- Closes the gear case of a robot's wheel arm, holds the outer ends of its pins, and forms the arm's outboard pivot. The same piece must fit left and right.
- Datum: pivot axis; x to the axle, z outboard from the case's inboard face.
- Case rim at z 9.6: radius 14.6 round the pivot, 21.5 round the axle at x 55.5, joined by tangents. Screw bosses for 2.2 screws at (22, ±20) and (79.5, 0).
- Gear pins, 2 across, at x 13.5 and 32.7, end at z 12.7. Their gears end at z 11.4 and 11.1.
- The axle gear's outer face turns at z 7. A 4 mm steel pin, fixed in this part, enters it and takes up to 45 N sideways.
- Pivot bearing: bore 6.2, in a wall from z 14.3 to 16.3; load 25 N.
- Hair and dust outside, grease inside.
- Needed: 120,000 a year.

The cover is a bearing part as much as a lid, so it is moulded in PA6 with 30 % glass. Everything lies on or mirrors about the line from pivot to axle, which lets one mould serve both sides.

It is a shallow tray from z 9.6 to 13.6, with a 2 mm face and 1.8 walls, and clears the bearing wall by 0.7. The 4 mm axle pin is pressed 5.4 deep into a boss that reaches down to the axle gear. The boss ends in a narrow ring, 0.15 from the gear, so that the gear runs on a small face. A similar pad, 0.35 high, guides the second gear. Blind holes support the two gear pins at their outer ends.

The pivot is a 6 mm stub, 3 long, on a shoulder of 10 that keeps the tray off the wall. At its root, 25 N × 1.2 mm gives under 2 MPa. Three lugs, 1.8 thick, take the screws.

The model, in CadQuery:

```python
"""Arm cover."""

import math
import cadquery as cq

DRAFT = 1
WALL = 2
PLAY = 0.2  # between moulded faces that slide
GRIP = 0.04
CLEAR = 2.5
BOSS = 4.6
MOTOR_STAGE, MIDDLE_STAGE, FINAL_STAGE = (0.5, 12, 42), (0.6, 12, 52), (0.8, 12, 45)
FIRST_X = MOTOR_STAGE[0] * sum(MOTOR_STAGE[1:]) / 2
SECOND_X = FIRST_X + MIDDLE_STAGE[0] * sum(MIDDLE_STAGE[1:]) / 2
ARM_L = SECOND_X + FINAL_STAGE[0] * sum(FINAL_STAGE[1:]) / 2
PIN_D = 2
THRUST_D, THRUST_H = 5, 0.35  # the pads on which gears run, so that the stubs of their gates stand free
ARM_Y = 125
NOSE_R, TAIL_R, ARM_RIM, ARM_T = 14.6, 21.5, 9.6, 13.6
LOW_GEAR = (2.5, 7)
TRUNNION_D = 6
AXLE_PIN = 4
ARM_EARS = [(22, 20), (22, -20), (ARM_L + 24, 0)]
WELL = (-38, 71.3, 104.5, 139.3)  # the wheel's opening in the robot's own coordinates: x from, x to, y from, y to; there y runs outboard, and z = 0 of this part lies at ARM_Y


def polar(r, angle, centre=(0, 0)):
    return centre[0] + r * math.cos(math.radians(angle)), centre[1] + r * math.sin(math.radians(angle))


def discs(points, d, z0, z1, draft=0):
    return cq.Workplane("XY", origin=(0, 0, z0)).pushPoints(points).circle(d / 2).extrude(z1 - z0, taper=draft)


def link(a, da, b, db, z):
    """Two circles and the tangents between them."""
    ra, rb = da / 2, db / 2
    way = math.degrees(math.atan2(b[1] - a[1], b[0] - a[0]))
    turn = math.degrees(math.acos((ra - rb) / math.dist(a, b)))
    a1, a2, b1, b2 = polar(ra, way + turn, a), polar(ra, way - turn, a), polar(rb, way + turn, b), polar(rb, way - turn, b)
    return (
        cq.Workplane("XY", origin=(0, 0, z))
        .moveTo(*a2)
        .lineTo(*b2)
        .threePointArc(polar(rb, way, b), b1)
        .lineTo(*a1)
        .threePointArc(polar(ra, way + 180, a), a2)
        .close()
    )


AXLE_AT = (ARM_L, 0)
GEAR_PINS = [(FIRST_X, 0), (SECOND_X, 0)]


def arm_plan(inset=0):
    return link((0, 0), 2 * (NOSE_R - inset), AXLE_AT, 2 * (TAIL_R - inset), ARM_RIM)


def ear_plan(x, y, toward, reach=3.2):
    """A lug round a screw, tied back to the wall in the direction of the line y = 0 between x = 0 and x = toward."""
    way = math.degrees(math.atan2(-y, min(max(x, 0), toward) - x))
    return link((x, y), BOSS, polar(reach, way, (x, y)), BOSS - 1, ARM_RIM)


under = ARM_T - WALL
cover = arm_plan().extrude(ARM_T - ARM_RIM, taper=2)
for x, y in ARM_EARS:
    cover = cover.union(ear_plan(x, y, ARM_L).extrude(1.8))
cover = cover.cut(arm_plan(1.8).extrude(under - ARM_RIM))

axle_tip = LOW_GEAR[1] + 0.15
shoulder = WELL[3] - PLAY - ARM_Y
cover = (
    cover
    .union(discs([AXLE_AT], AXLE_PIN + 4, axle_tip + THRUST_H, under, -DRAFT))
    .union(discs([AXLE_AT], AXLE_PIN + 2, axle_tip, under))
    .union(discs([GEAR_PINS[1]], THRUST_D, under - THRUST_H, under))
    .union(discs([(0, 0)], TRUNNION_D + 4, ARM_T, shoulder))
    .union(discs([(0, 0)], TRUNNION_D, shoulder, shoulder + 3))  # the outboard trunnion
)

# The axle's hole, with a lead-in at its mouth
pilot_r, pilot_floor = (AXLE_PIN - GRIP) / 2, ARM_T - 1
pilot = (
    cq.Workplane("XZ", origin=(ARM_L, 0, 0))
    .polyline([
        (0, axle_tip),
        (pilot_r + 0.3, axle_tip),
        (pilot_r, axle_tip + 0.3),
        (pilot_r, pilot_floor),
        (0, pilot_floor),
    ])
    .close()
    .revolve(360, (0, 0, 0), (0, 1, 0))
)

cover = (
    cover
    .cut(discs([(0, 0)], 2.6, under, shoulder + 1.5))
    .cut(discs(GEAR_PINS, PIN_D + 0.04, under - THRUST_H, ARM_T - 0.7))
    .cut(pilot)
    .cut(discs(ARM_EARS, CLEAR, ARM_RIM, ARM_T))
)

result = cover
```
